A laser scanner spins on top of our cleaning robot and needs a guard against furniture and hands. Take z from the floor and radii from the scanner's axis.

The spinning head is 56 mm across and ends at z 96.5. Its beam leaves, and its light returns, between z 83 and 92, all the way round; whatever stands there blinds it. The laser looks out 12 mm to one side of the axis, the receiver 10 mm to the other. The guard stands on the housing's deck at z 77, which has three 2.5 mm holes at radius 33.4, at 90, 210 and 330 degrees, reached from below. A cosmetic lid covers the deck up to z 79.3 and will be cut to suit your part. Its collar round the head has a radius of 30.7 and ends at z 82.1.

The robot may be at most 110 mm high. The guard takes 50 N from any side at its rim. We build 100,000 robots a year.

The beam needs an open ring, so the guard is a disc on three posts. The disc is 2 mm thick and ends at z 100, leaving 1.5 mm over the head. Its rim turns down to z 93, just above the light's path, and stiffens it.

Each post blinds the scanner twice a turn, once before the laser and once before the receiver. I make the posts narrow to the beam and deep along the radius: 5 x 9 mm. Seen aslant, each throws two shadows of about 11 degrees, so the three cost some 65 degrees of the turn. They keep nearly 3 mm from the head.

A side load of 50 N acts 19.5 mm above the deck. Shared by three posts, that is 325 N mm each, and across the narrow way 325 / 28.7 = 11 MPa, which ABS bears well.

Disc and posts are one moulding, parted at the rim's lower edge. The posts thin slightly toward their feet for draft. Each takes one 2.2 mm thread-forming screw from below; whether these hold the 50 N is to be tested.

CAD program (CadQuery, mm):

```python
"""Scanner cap."""

import math
import cadquery as cq

DRAFT = 0.6
WALL = 2
SMALL, LARGE = 2.2, 2.6  # thread-forming screws for plastics
PILOT = {SMALL: 1.8, LARGE: 2.15}
DECK = 75  # underside of the housing's deck, whose top is at DECK + WALL
HEIGHT = 100
CAP_POSTS, CAP_POST = [(33.4, angle) for angle in (90, 210, 330)], (5, 9)  # narrow to the beam, deep against a knock


def lean(height, draft=DRAFT):
    """What a wall of this height gains or loses by its draft."""
    return height * math.tan(math.radians(draft))


def at_posts(z, shift=0):
    """A workplane at this height with a point at each post, x pointing outwards."""
    radius, start = CAP_POSTS[0]
    return cq.Workplane("XY", origin=(0, 0, z)).polarArray(radius + shift, start, 360, len(CAP_POSTS))


width, depth = CAP_POST
r, skirt = CAP_POSTS[0][0] + depth - 1, HEIGHT - 7

cap = (
    cq.Workplane("XZ")
    .polyline([(0, HEIGHT), (r - 0.1, HEIGHT), (r, skirt), (r - 1.8, skirt), (r - 1.9, HEIGHT - WALL), (0, HEIGHT - WALL)])
    .close()
    .revolve(360, (0, 0, 0), (0, 1, 0))
)
cap = cap.edges(">>Z[-2]").fillet(1.2)  # inside, under the top
cap = cap.edges(">Z").fillet(3)

post_height = HEIGHT - 1.5 - DECK - WALL
more = 2 * lean(post_height)
posts = at_posts(HEIGHT - 1.5, (depth - width) / 2).slot2D(depth + more, width + more).extrude(-post_height, taper=DRAFT)
pilots = at_posts(DECK + WALL).circle((PILOT[SMALL] + 0.05) / 2).extrude(8, taper=DRAFT)

result = cap.union(posts).cut(pilots)
```
